- One of five equal blades, 72 degrees apart, that turn a small vertical axis wind turbine by drag, anticlockwise from above.
- Datum: the rotor's axis, at the middle of the blade's root.
- The root is clamped between two flat plates, 146 mm across and 35 mm apart. Two M6 screws at radii 39 and 65 mm run in steel sleeves, 10 mm outside. A shaft washer fills the middle to radius 20.
- Room: out to radius 500, from 450 above to 450 below. A generator takes up radius 80 from 37 to 120 below, and its mast radius 57 further down.
- Loads: 200 N of storm wind at radius 310; its own mass at 530 rpm, and at up to 1400 rpm when the generator's brake overheats in a lasting storm and lets the rotor run free.
- Rain, sun, -20 to 40 °C.
- Must come off singly. 20,000 a year.

Drag needs a deep hollow on one side and a slippery back on the other. The scoop is a pointed arch, about 80 mm deep, nearly 160 mm wide at most and 600 mm high, with closed tips. Its tail stays 70 mm clear of the mast's 57 mm radius.

Scoop and arm are one moulding in PA6-GF30, as 20,000 a year pay for the tool. The mould parts on the open rim, so a single core forms the hollow. Walls are 3 mm, ribs 2 mm at their free edge and, with draft, up to 3.6 mm at the ridge, and the ribs run together into the arm to gather the shell's load.

Spinning tries to turn the upright scoop flat, which twists the open arm. Crossed ribs in its three long bays resist that. The blade should bear about 900 rpm, which a spin test must confirm. That falls 500 rpm short of the free-running rotor's 1400, where the pull is (1400/900)² = 2.4 times as great, and the blade may break and be thrown. So the designer of the hub and mast is asked for a mechanical brake between the two that works without the generator. It trips between 600 and 700 rpm, above the 530 of normal running; at 700 the pull is 60% of that at 900. It then stops the rotor and holds it still until it is reset by hand after the storm. A brake that only slipped would have to shed about 3 kW in 45 m/s of wind, and would overheat too.

Storm wind turns the blade that it pushes hardest with 200 N × 0.31 m = 62 N m, and the blades that return against it take off about what the others add. The brake therefore grips with 100 N m, and no harder, to spare the arms. It has room round the generator, between radius 85 and 150 and from 25 to 160 below, where the blade stays beyond radius 200. It must leave the nuts of the blade screws within reach, so that a blade still comes off singly. Without the brake the blade would have to be 2.4 times as strong for its mass, so no rotor may run in the wind until the brake is fitted.

The sleeves' holes are moulded with slides and drilled to 9.9 mm, so the sleeves press in and the nylon isn't clamped by the screws.

The model, in build123d:

```python
"""Blade."""

import functools
import math
from build123d import *

BEHIND = (Align.MAX, Align.CENTER, Align.CENTER)
BLADE_WALL = 3
RIM_Y = -20  # the open side, and the mould's parting plane
SCOOP = [
    ((142, 161), (142, 215), 0.56, 82),
    ((185, 157), (226, 255), 0.51, 82),
    ((225, 141), (315, 248), 0.46, 82),
    ((255.5, 111), (381, 204), 0.41, 82),
    ((271.5, 66), (417, 130), 0.36, 82),
    ((270.5, 4.5), (420.5, 34), 0.34, 83),
    ((254.5, -70), (393, -75.5), 0.35, 84),
    ((223.5, -151), (334.5, -185), 0.38, 86),
    ((179.5, -230), (242, -280), 0.40, 87),
    ((127, -295.5), (127, -343), 0.42, 87),
]
INNER_BULGE = (0.15, 0.6)  # corner of a flank's tangents: share of the way to the ridge, share of the depth
OUTER_BULGE = (0.11, 0.52)
RIDGE_BLEND = 11
TIP_DRAFT, TIP_EDGE = 1.5, 2
ROOT_FROM, ROOT_TO, ROOT_H = 31, 73, 35  # flat seats between the hub plate and the top plate
ARM_H, ARM_DEPTH, ARM_CORNER, ARM_TO = 34.5, 30, 6, 208
BLADE_DRAFT = 0.6
FLARE_UP, FLARE_DOWN, FLARE_DEPTH = 68, 94, 58  # the half oval in which the arm's blend runs out on the scoop
FLARE_WEIGHT = 0.85  # of the blend's conic; 0.71 is a quarter circle
FLARE_SINK = 0.3
BLADE_SCREW_R = (39, 65)
ROOT_SEAT_X, ROOT_SEAT_W = ROOT_FROM + 1.5, ARM_DEPTH - ARM_CORNER / 2
ROOT_BOSS_D = 14
ROOT_SLEEVE_D = 10
ROOT_SLEEVE_GRIP = 0.1
RIB_T, RIB_ROOT = 2, 1  # the radius in which ribs, bosses and tips meet the wall
ARM_RIB_X = (93, 130, 171, 213)
BRACE_SUNK, BRACE_INSET = 8, 3  # crossed braces, sunk between the arm's ribs, keep the spinning scoop from twisting the open arm
FAN = (213, 0)  # where the three long ribs part
RIBS = [
    ((161, 160), (215, 262), 14, (34, 73)),
    ((240, 123), (400, 191), 6, (54, 122)),
    (FAN, (428, 85), 1, (104, 176)),
    ((ROOT_FROM, 0), (422, 0), 1, (140, 182, 268, 349)),
    (FAN, (398, -82), 1, (89, 158)),
    ((228, -141), (316, -200), 52, (33, 69)),
    ((147, -270), (187, -315), 50, (26,)),
    ((259.5, 0), (261, 40), 2, ()),
    ((259.5, 0), (248, -64), 3, ()),
    *(((near + BRACE_INSET, z), (far - BRACE_INSET, -z), BRACE_SUNK, ()) for near, far in zip(ARM_RIB_X, ARM_RIB_X[1:]) for z in (ARM_H / 2, -ARM_H / 2)),
]
EJECTOR_PAD_D = 6.5


def lean(height, angle):
    return height * math.tan(math.radians(angle))


def ridges(solid):
    """The sharp outside edges of a core, which are the inside corners of its casting."""
    normals = {}
    for face in solid.faces():
        for edge in face.edges():
            normals.setdefault(edge, []).append(face.normal_at(edge @ 0.5))
    return ShapeList(edge for edge, (a, *b) in normals.items() if b and a.dot(b[0]) < 0.95 and a.cross(b[0]).dot(edge % 0.5) > 0)


def arch(inner, outer, share, depth):
    """The seven poles of one arch: inner flank, rounded ridge, outer flank. The two tips lean for draft."""
    rise = Vector(lean(depth, TIP_DRAFT) if inner[0] == outer[0] else 0, depth, 0)
    inner, outer = Vector(inner[0], RIM_Y, inner[1]), Vector(outer[0], RIM_Y, outer[1])
    foot = inner + (outer - inner) * share
    apex = foot + rise
    a = inner + (foot - inner) * INNER_BULGE[0] + rise * INNER_BULGE[1]
    b = outer + (foot - outer) * OUTER_BULGE[0] + rise * OUTER_BULGE[1]
    return [inner, a, apex + (a - apex).normalized() * RIDGE_BLEND, apex, apex + (b - apex).normalized() * RIDGE_BLEND, b, outer]


@functools.cache
def scoop(wall=0, past=0):
    """The scoop as a solid, or the room inside a wall; it reaches past the rim by so much."""
    stations = list(range(len(SCOOP)))
    guides = [Edge.make_spline(list(poles), parameters=stations).geom_adaptor() for poles in zip(*(arch(*row) for row in SCOOP))]
    sections = []
    for step in range(3 * stations[-1] + 1):
        poles = [Vector(guide.Value(step / 3)) for guide in guides]
        square = (poles[3] - poles[0]).cross(poles[6] - poles[0]).normalized()
        poles = [p - square * square.dot(p - poles[0]) for p in poles]
        inset = []
        for j, guide in enumerate(guides):
            before, after = ((poles[i + 1] - poles[i]).normalized() for i in (max(j - 1, 0), min(j, 5)))
            tangent = (before + after).normalized()
            inward = square.cross(tangent)
            normal = Vector(guide.DN(step / 3, 1)).cross(tangent).normalized()
            inset.append(poles[j] + inward * (wall / abs(inward.dot(normal)) / tangent.dot(before)))
        for end, near in ((0, 1), (6, 5)):
            leg = inset[near] - inset[end]
            inset[end] += leg * ((RIM_Y - past - inset[end].Y) / leg.Y)
        sections.append(Wire([*(Edge.make_bezier(*inset[j:j + 3]) for j in (0, 2, 4)), Edge.make_line(inset[6], inset[0])]))
    return Solid.make_loft(sections)


def arm_outline(wall, past):
    """Across the arm, from the lower rim to the upper: drafted sides, rounded shoulders, a flat back."""
    half, back = ARM_H / 2 - wall, RIM_Y + ARM_DEPTH - wall
    narrow = half - lean(ARM_DEPTH, BLADE_DRAFT)
    with BuildLine(Plane.YZ.offset(ARM_TO)) as outline:
        FilletPolyline((RIM_Y - past, -half), (back, -narrow), (back, narrow), (RIM_Y - past, half), radius=ARM_CORNER - wall)
    return Wire(outline.line.edges())


def arm(wall=0, past=0):
    """The arm with the blend that runs out tangent to the scoop's inner flank, or the room inside a wall."""
    count, steps = 48, 10
    flank = scoop(wall, past).faces_intersected_by_axis(Axis.X)[0]
    starts = arm_outline(wall, past).positions([k / count for k in range(count + 1)])
    blends = []
    for k, start in enumerate(sorted(starts, key=lambda p: p.Z)):
        turn = math.pi * k / count
        y = RIM_Y - past + (FLARE_DEPTH + past - wall / 2) * math.sin(turn)
        z = -math.cos(turn) * (FLARE_UP + (FLARE_DOWN - FLARE_UP) * math.cos(turn / 2) ** 2)
        spot, normal = flank.find_intersection_points(Axis((0, y + 0.001, z), (1, 0, 0)))[0]
        end = Vector(spot.X + FLARE_SINK, y, z)
        corner = start + Vector(normal.dot(end - start) / normal.X, 0, 0)
        blends.append(Edge.make_bezier(start, corner, end, weights=[1, FLARE_WEIGHT, 1]).geom_adaptor())
    rows = [[Vector(blend.Value(step / steps)) for blend in blends] for step in range(steps + 1)]
    inside = max(p.X for p in rows[-1]) + BLADE_WALL  # the blend is closed within the scoop
    rows.append([Vector(inside, p.Y, p.Z) for p in rows[-1]])
    hoops = [Edge.make_spline(row, parameters=list(range(count + 1))) for row in rows]
    skin = [*Shell.make_loft([Wire([hoop]) for hoop in hoops[:-1]]).faces(), Face.make_surface_from_curves(*hoops[-2:])]
    caps = [Face(Wire([hoop, Edge.make_line(hoop @ 0, hoop @ 1)])) for hoop in (hoops[0], hoops[-1])]
    sole = Face(Wire([edge for face in skin + caps for edge in face.edges() if edge.bounding_box().size.Y < 0.01]))
    with BuildPart() as solid:
        add(Solid(Shell([*skin, *caps, sole])))
        extrude(caps[0], ARM_TO - ROOT_FROM + 1, dir=(-1, 0, 0))
        with Locations(Location((ROOT_FROM + wall, RIM_Y, 0), (0, 0, -TIP_DRAFT))):
            Box(20, 3 * ARM_DEPTH, 2 * ROOT_H, align=BEHIND, mode=Mode.SUBTRACT)
    return solid.part


def crest(start, end, below):
    """The free edge of a rib: the plane's x runs along it, its z into the scoop."""
    return Plane((start[0], RIM_Y + below, start[1]), x_dir=(end[0] - start[0], 0, end[1] - start[1]), z_dir=(0, 1, 0))


def rib(start, end, below):
    top, deep = crest(start, end, below), SCOOP[-1][3] - below
    grow = lean(deep, BLADE_DRAFT)
    with BuildPart() as web:
        with BuildSketch(Plane(top.origin, x_dir=top.z_dir, z_dir=top.x_dir)):
            Polygon((0, -RIB_T / 2), (deep, -RIB_T / 2 - grow), (deep, RIB_T / 2 + grow), (0, RIB_T / 2), align=None)
        extrude(amount=math.dist(start, end))
    return web.part


def ejector_posts(start, end, below, pads):
    """The round posts in a rib that the ejector pins push on."""
    deep = SCOOP[-1][3] - below
    post = Solid.make_cone(EJECTOR_PAD_D / 2, EJECTOR_PAD_D / 2 + lean(deep, BLADE_DRAFT), deep)
    return [crest(start, end, below) * Pos(distance, 0, 0) * post for distance in pads]


@functools.cache
def blade_outside():
    """All that the polished cavity encloses."""
    with BuildPart() as body:
        add(scoop(0, 0))
        tips = body.faces().filter_by(lambda f: f.bounding_box().size.X < 5)
        fillet(tips.edges().filter_by(lambda e: e.bounding_box().size.Y > 1), TIP_EDGE)
        add(arm())
        with Locations((ROOT_SEAT_X, RIM_Y, 0)):  # flat seats, which the slides of the screw holes form
            Box(ROOT_TO - ROOT_SEAT_X, ROOT_SEAT_W, ROOT_H, align=(Align.MIN, Align.MIN, Align.CENTER))
    return body.part


@functools.cache
def blade_hollow(past=1):
    """All that the ribbed core takes out of it."""
    with BuildPart() as room:
        add(scoop(BLADE_WALL, past))
        for inner, outer, _, depth in (SCOOP[0], SCOOP[-1]):  # a wall closes each tip
            with Locations(Location((inner[0] + BLADE_WALL, RIM_Y, (inner[1] + outer[1]) / 2), (0, 0, -TIP_DRAFT))):
                Box(20, 3 * depth, 100, align=BEHIND, mode=Mode.SUBTRACT)
        add(arm(BLADE_WALL, past))
        with BuildSketch():  # screw bosses, which run on into the arm's back
            with Locations(*[(r, -ROOT_BOSS_D / 2) for r in BLADE_SCREW_R]):
                Trapezoid(ROOT_BOSS_D + 0.6, ARM_DEPTH, 91, align=(Align.CENTER, Align.MIN))
            fillet(vertices().group_by(Axis.Y)[0], ROOT_BOSS_D / 2 - 0.5)
        extrude(amount=ROOT_H, both=True, mode=Mode.SUBTRACT)
        add([rib(start, end, below) for start, end, below, _ in RIBS] + [rib((x, -ARM_H), (x, ARM_H), 1) for x in ARM_RIB_X], mode=Mode.SUBTRACT)
        add([post for row in RIBS for post in ejector_posts(*row)], mode=Mode.SUBTRACT)
        crests = {RIM_Y - past, *(RIM_Y + below for _, _, below, _ in RIBS)}
        fillet(ridges(room.part).filter_by(lambda e: any(round((e @ share).Y, 2) not in crests for share in (0, 0.5, 1))), RIB_ROOT)
    return room.part


with BuildPart() as blade:
    add(blade_outside())
    add(blade_hollow(), mode=Mode.SUBTRACT)
    with Locations(*[(r, 0, ROOT_H / 2) for r in BLADE_SCREW_R]):
        Hole((ROOT_SLEEVE_D - ROOT_SLEEVE_GRIP) / 2, ROOT_H)

result = blade.part
```
